- On a furnace's deck, this part guides the Ø24.88 ram that lifts the hot table. The air carries fine ceramic dust.
- Datum: deck's top face and ram's axis.
- The deck, 10 thick, has a Ø34 H7 hole on the axis. Four M4 screws come up through it on a Ø60 circle, at 45° to the sides.
- To be held: a bronze bush, 25 x 32 x 25, and above it a wiper, 25 x 32 x 5.
- Slots in the ram rise to 5 above the deck; the bush must not reach them.
- Deck holes to cover: countersunk heads, Ø11.2, 32 to either side; a Ø12 passage 28 behind.
- The ram's flange comes down to 41 above the deck.
- A finger caught under the sinking table loads it with 114 N, 77.5 off the axis.
- 400 are needed yearly.

Everything here is round about one axis, so the pedestal is turned from 6061-T6 bar and anodised, with its fits masked.

One Ø32 H7 bore, 30 mm deep from the top, takes bush and wiper in line. It ends on a shoulder 5 mm above the deck, exactly where the ram's slots stop. That makes the height 5 + 25 + 5 = 35 mm, 6 mm below the ram's flange. Under the shoulder the bore is Ø26 and clears the ram by 0.56 mm a side, so only the bush guides it.

A Ø33.96 spigot, 5 mm long, centres the pedestal in the deck. The Ø80 foot covers the deck's holes, as the farthest screw head reaches 32 + 5.6 = 37.6 mm from the axis.

The screws enter blind threads from below, so no dust collects in heads on top. A trapped finger tilts the pedestal with 114 × 77.5 = 8,800 N mm. About the foot's edge that pulls some 75 N on the farthest screw, little for the 6 mm of M4 thread that a screw engages.

CAD program (build123d, mm):

```python
"""Pedestal. Stands still on the deck, and holds the ram's guide bush and wiper."""

from math import cos, radians, sin
from build123d import *

def polar(radius, angles):
    return [(radius * cos(radians(a)), radius * sin(radians(a))) for a in angles]


def at_z(points, z):
    return [(x, y, z) for x, y in points]


UP = (0, 0, 1)
ON_BASE = (Align.CENTER, Align.CENTER, Align.MIN)
PITCH = {3: 0.5, 4: 0.7, 5: 0.8, 6: 1.0}
LEAD_IN = 0.5
CLOSE_FIT = 0.04  # off the shaft
DECK_TOP = 225
PEDESTAL_D, PEDESTAL_H = 80, 35
RAM_D = 25
GUIDE_D, GUIDE_L, WIPER_H, PEDESTAL_SPIGOT_D, PEDESTAL_SPIGOT_H = 32, 25, 5, 34, 5
GUIDE_Z = DECK_TOP + PEDESTAL_H - WIPER_H - GUIDE_L
PEDESTAL_BORE, PEDESTAL_THREAD, PEDESTAL_SCREWS = RAM_D + 1, 8, polar(30, range(45, 360, 90))


def facing(places, way):
    """A location at each place, with its z along way."""
    return [Plane(origin=place, z_dir=way).location for place in places]


def holes(places, along, d, depth):
    with Locations(*facing(places, along)):
        Cylinder(d / 2, depth, align=ON_BASE, mode=Mode.SUBTRACT)


def blind_threads(places, along, size, depth):
    holes(places, along, size, depth)
    holes(places, along, size - PITCH[size], depth + 2 * PITCH[size])


def disc(d, z0, z1, mode=Mode.ADD):
    with Locations((0, 0, z0)):
        Cylinder(d / 2, z1 - z0, align=ON_BASE, mode=mode)


def bore(d, z0, z1):
    disc(d, z0, z1, Mode.SUBTRACT)


def rims(builder, d, *heights):
    """The round edges of diameter d at these heights."""
    return [e for e in builder.edges().filter_by(GeomType.CIRCLE)
            if abs(e.radius - d / 2) < 0.001 and any(abs(e.arc_center.Z - z) < 0.001 for z in heights)]


with BuildPart() as pedestal:
    disc(PEDESTAL_D, 0, PEDESTAL_H)
    disc(PEDESTAL_SPIGOT_D - CLOSE_FIT, -PEDESTAL_SPIGOT_H, 0)
    bore(PEDESTAL_BORE, -PEDESTAL_SPIGOT_H, PEDESTAL_H)
    bore(GUIDE_D, GUIDE_Z - DECK_TOP, PEDESTAL_H)  # H7
    chamfer(rims(pedestal, PEDESTAL_D, PEDESTAL_H) + rims(pedestal, GUIDE_D, PEDESTAL_H) + rims(pedestal, PEDESTAL_SPIGOT_D - CLOSE_FIT, -PEDESTAL_SPIGOT_H), LEAD_IN)
    blind_threads(at_z(PEDESTAL_SCREWS, 0), UP, 4, PEDESTAL_THREAD)

result = pedestal.part
```
